On a cylinder lifter, a V-shaped bracket holds the cylinder, and a pair of these plates, 15 mm apart, hangs that bracket from the rope. Take the foot of the post on its centre line as datum. The bracket's two plates surround the post between 0 and 82 mm up. The rope's eye sits on a 12.6 mm pin 142 mm forward and 703 mm up, and pulls up with 1.6 kN in lifting. When a hand puts 250 N on the winch crank against the upper end stop, the pull is 6.8 kN, and the post must bear that too. The column on which the bracket slides has its front face 20.7 mm behind the datum, and a guide round it joins the post 558 mm up. The cylinder's back may be only 39 mm forward, and its top reaches 460 mm up. The pair makes 800 plates a year.

The pull has to start above the cylinder and end behind it, so the plate is a cranked post: straight up to 588 mm, then forward and up at 39° for 183 mm to the pin. Above the cylinder's back the arm's underside is about 595 mm up, well over its top.

The column limits the width. At 38 mm the post's back edge is 19 mm behind the datum and clears the column by 1.7 mm. The rope's pull, 142 mm off the post, bends it with 227 Nm. Two plates of 8 mm take this at about 59 MPa, plus 3 MPa of plain tension. Against the end stop, 6.8 kN bends the post with 966 Nm: about 251 MPa, plus 11 MPa of tension. These 262 MPa stay below the 355 MPa at which S355 yields, but S235 would give way.

The pull opens the knee's inner corner, so that corner has a 40 mm radius. The arm ends in a 19 mm radius round a 13.5 mm hole.

S355 plate, laser cut, gives the crank without a bend or a joint, and the post is welded to bracket and guide.

The model, in CadQuery:

```python
"""Post plate."""

from math import cos, radians, sin, tan
import cadquery as cq

THICK = 8
HOLE_1_2 = 13.5
SLOPE = 39
POST_W = 38
POST_KNEE = 588
POST_ARM = 183


def polar(origin, length, angle, across=0):
    """The point that lies a length along a direction, and so far to its left."""
    c, s = cos(radians(angle)), sin(radians(angle))
    return origin[0] + length * c - across * s, origin[1] + length * s + across * c


def on_post(along, across=0):
    return polar((0, POST_KNEE), along, 180 - SLOPE, -across)


half, mitre = POST_W / 2, POST_W / 2 * tan(radians(45 - SLOPE / 2))
plate = (
    cq.Workplane("XY")
    .moveTo(-half, 0)
    .lineTo(half, 0)
    .lineTo(half, POST_KNEE + mitre)
    .lineTo(*on_post(POST_ARM, half))
    .threePointArc(on_post(POST_ARM + half), on_post(POST_ARM, -half))
    .lineTo(-half, POST_KNEE - mitre)
    .close()
    .moveTo(*on_post(POST_ARM))
    .circle(HOLE_1_2 / 2)
    .extrude(THICK)
)
plate = (
    plate.edges("|Z")
    .edges(cq.selectors.NearestToPointSelector((half, POST_KNEE + mitre, THICK / 2)))
    .fillet(10)
)
plate = (
    plate.edges("|Z")
    .edges(cq.selectors.NearestToPointSelector((-half, POST_KNEE - mitre, THICK / 2)))
    .fillet(40)  # knee eased for strength
)

result = plate
```
